Needed: the bracket that holds the top pin of an oven door in front of the cabinet. Datum is the pin's axis, x to the right, y backward.

- The pin is 7.88 mm in diameter, with an 11 mm head that rests on the bracket. It drops through into the door, and a spring clip under the bracket keeps it.
- The cabinet offers the underside of a steel pad, x -42 to 8 and y 27.5 to 46.5, with M5 threads at (-30, 37) and (-4, 37).
- The door's top lies 4.9 mm below that underside. The clip needs 1 mm of this.
- The bracket comes out through a gap in the cabinet's front from x -43 to 9. It must stay behind the door's front, at y -13.
- The open door pulls sideways on the pin with 100 N.
- It stays visible and gets wiped with alcohol. 2,000 a year.

A flat plate does this job, because pad and pin head can share one level. Of the 4.9 mm between pad and door the clip takes 1 mm, so I choose 3.04 mm sheet and keep 1.9 mm free below it. The pin's 100 N spreads over 7.88 x 3.04 mm, about 4 MPa.

Stainless 304 needs no paint, which the turning pin would rub off, and alcohol does not harm it.

The outline is laser-cut, 50 x 55 mm with 4 mm corners. It runs from x -42 to 8, which leaves 1 mm on each side of the gap, and from y -10 to 45. The pin's hole is drilled and then reamed to 8 mm, as its fit decides how much the door rattles. The two screw holes are 5.5 mm, so the door can be shifted a little before the M5 screws are tightened. Tumbling takes off the sharp edges.

CAD program (FreeCAD, mm):

```python
"""Upper hinge."""

import FreeCAD as App
import Part
from FreeCAD import Vector

GA11 = 3.04
CLEAR = {2.9: 3.2, 3: 3.4, 3.5: 4, 4: 4.5, 5: 5.5, 6: 6.6}  # clearance holes by screw size
PIVOT_D = 8
HINGE_X, HINGE_Y = (-42, 8), (-10, 45)  # the plate's edges, from the pin's axis
HINGE_SCREWS = [(-30, 37), (-4, 37)]
hole = PIVOT_D

plate = Part.makeBox(HINGE_X[1] - HINGE_X[0], HINGE_Y[1] - HINGE_Y[0], GA11,
                     Vector(HINGE_X[0], HINGE_Y[0], -GA11))
corners = [e for e in plate.Edges if e.BoundBox.ZLength > GA11 / 2]
plate = plate.makeFillet(4, corners)

holes = [Part.makeCylinder(hole / 2, GA11 + 2, Vector(0, 0, -GA11 - 1))]
for x, y in HINGE_SCREWS:
    holes.append(Part.makeCylinder(CLEAR[5] / 2, GA11 + 2, Vector(x, y, -GA11 - 1)))
plate = plate.cut(holes)

result = plate
Part.show(result)
```
